This piece bridges the two side walls of a wafer frame cassette and carries its two folding handles. Take the middle of its underside as datum, x toward the walls.

The walls' inner faces are 262.8 mm apart. Two M4 screws through each wall arrive at y ±29, 5.5 up, and reach 7.9 mm in. The walls end 12 mm above the datum, and nothing may stand higher, because cassettes stack.

Each handle is a U, 99 mm wide and 8 thick, with legs 8 wide. They turn about x ±30, 6.5 up, on 3.5 × 32 mm slotted spring pins, one per leg. They fold outward and lie flat, with grips between x 71 and 89, where gloved fingers must reach both sides of them. Worst load: 260 N upward, shared by the four pins. Pins must be replaceable. Wet cleaning; 2,000 a year.

A tray section does most of the work, so I extrude it in 6063-T6 and mill only the ends, gaps and holes. The floor is 2.5 mm thick, which puts it 4 mm below the pivots, exactly where an 8 mm handle comes to rest. At 11 mm high the plate stays 1 mm below the walls.

Two 5 mm outer walls and two 24 mm ribs leave 9 mm channels for the handle legs. Each pin is held on both sides of its leg, in double shear. The ribs also take the M4 end threads. They stand 34 mm apart, so a 32 mm pin driven on through drops out between them.

Gaps 30 mm long through the ribs give the fingers room at the grips. They are the weakest section: 130 N × 67 mm gives 28 MPa there, far below yield.

Seven 6 mm holes through the floor drain the plate after wet cleaning: between the cassette's walls the tray is closed all round, and without them rinse water stands in it 3 mm deep, up to the bores of the hollow pins, about 50 ml. They lie clear of the handles and the gaps: four in the leg channels at x ±110, y ±45.5, and three at x 0, y 0 and ±45.5, because the folded handles, 99 mm wide in a 100 mm tray, dam off its middle.

The model, in CadQuery:

```python
"""Top plate."""

import cadquery as cq

WIDTH = 288
EDGE_R = 0.5  # corners of the extrusions
GROOVE_DEEP = 7.6
WEB = 5
SIDE_T = GROOVE_DEEP + WEB
SPAN = WIDTH - 2 * SIDE_T
RIM_Z = 193
CORE_D = {3: 2.5, 4: 3.3}
RUN_OUT = {3: 1.5, 4: 2.5}  # drilled beyond the thread
TOP_THREAD = 10
TOP_W, TOP_H, TOP_FLOOR, TOP_WALL = 110, 11, 2.5, 5
PAD_Y, PAD_W, PAD_R = 29, 24, 2
GAP_X, GAP_W = 79.5, 30  # where the grips lie
DRAIN_D = 6
DRAINS = [(x, y) for x in (-110, 0, 110) for y in (-45.5, 45.5)] + [(0, 0)]  # the folded handles dam off the middle
HANDLE_T = 8
PIVOT_X, PIVOT_D = 30, 3.5
PIVOT_MOUTH = 4.2  # leads the pin in; driven on through, it drops out between the pads
PIVOT_Z = RIM_Z + TOP_FLOOR + HANDLE_T / 2
TOP_SCREWS = [(s * PAD_Y, RIM_Z + TOP_H / 2) for s in (-1, 1)]


def tapped_holes(points, size, depth):
    """Blind threads at the current locations."""
    return points.cboreHole(CORE_D[size], size, depth, depth + RUN_OUT[size])


def top_extrusion():
    """The top plate's extrusion."""
    return (
        cq.Workplane("XY")
        .rect(SPAN, TOP_W)
        .extrude(TOP_FLOOR)
        .rarray(1, TOP_W - TOP_WALL, 1, 2)
        .rect(SPAN, TOP_WALL)
        .extrude(TOP_H)
        .rarray(1, 2 * PAD_Y, 1, 2)
        .rect(SPAN, PAD_W)
        .extrude(TOP_H)
        .edges("|X and (<Z or >Z)")
        .fillet(EDGE_R)
    )


floor = cq.Workplane("XY", origin=(0, 0, TOP_FLOOR))
pads = (
    floor.rarray(2 * GAP_X, 2 * PAD_Y, 3, 2)
    .rect(2 * GAP_X - GAP_W, PAD_W)
    .extrude(TOP_H)
    .edges("|Z")
    .fillet(PAD_R)
)
pocket = (
    cq.Workplane("XY", origin=(0, 0, TOP_FLOOR))
    .rect(SPAN, TOP_W - 2 * TOP_WALL)
    .extrude(TOP_H)
    .cut(pads)
)
plate = top_extrusion().cut(pocket)
plate = plate.copyWorkplane(floor).pushPoints(DRAINS).hole(DRAIN_D)

# Where the handle pins enter the walls, front first
plate = (
    plate.copyWorkplane(cq.Workplane("XZ", origin=(0, -TOP_W / 2, 0)))
    .pushPoints([(x, PIVOT_Z - RIM_Z) for x in (-PIVOT_X, PIVOT_X)])
    .cskHole(PIVOT_D, PIVOT_MOUTH, 90, TOP_W / 2)
)
plate = (
    plate.copyWorkplane(cq.Workplane("ZX", origin=(0, TOP_W / 2, 0)))
    .pushPoints([(PIVOT_Z - RIM_Z, x) for x in (-PIVOT_X, PIVOT_X)])
    .cskHole(PIVOT_D, PIVOT_MOUTH, 90, TOP_W / 2)
)

plate = tapped_holes(
    plate.copyWorkplane(cq.Workplane("ZY", origin=(-SPAN / 2, 0, 0)))
    .pushPoints([(z - RIM_Z, y) for y, z in TOP_SCREWS]),
    4,
    TOP_THREAD,
)
plate = tapped_holes(
    plate.copyWorkplane(cq.Workplane("YZ", origin=(SPAN / 2, 0, 0)))
    .pushPoints([(y, z - RIM_Z) for y, z in TOP_SCREWS]),
    4,
    TOP_THREAD,
)

result = plate
```
